Keep a battery pack from rattling in a floor robot. The pack weighs 234 g, measures 142.5 × 42.6 mm in plan and is pushed up from below into a well of 144 × 44 mm; a screwed cover then holds it, with 1.5 mm left between its flat top and the well's ceiling. Measured from the well's centre, the ceiling has an opening for the battery's plug from x = 38 to 70 mm, and the plug itself begins at x = 53. The robot bumps over door strips all day and gets warm from charging. One piece goes into each of 300,000 robots a year.

A soft layer thicker than the gap takes up the play and the scatter of pack and well. Foam sheet 2 mm thick, squeezed to 1.5 mm, gives 25 %.

The pad is 90 × 30 mm, about 27 cm². The cover carries the pack's 2.3 N; the pad has to press the pack down on it when the robot jolts. A pressure of 0.9 kPa equals the pack's weight and holds it only to 2 g, which is little for door strips. A soft grade that gives about 4 kPa at 25 % presses with 11 N and holds it to nearly 6 g, and the cover's screws still see little extra load.

The pad is glued to the well's ceiling, so that it can't slide toward the plug or drop out with the pack. Centred in the well, it ends at x = 45 mm. It overlaps the plug's opening by 7 mm but stays 8 mm away from the plug. A plain rectangle with 3 mm corners is cut from sheet on a steel-rule die, and it fits either way round.

The part in CadQuery (millimetres):

```python
"""Battery pad."""

import cadquery as cq

result = cq.Workplane("XY").box(90, 30, 2, centered=(True, True, False)).edges("|Z").fillet(3)
```
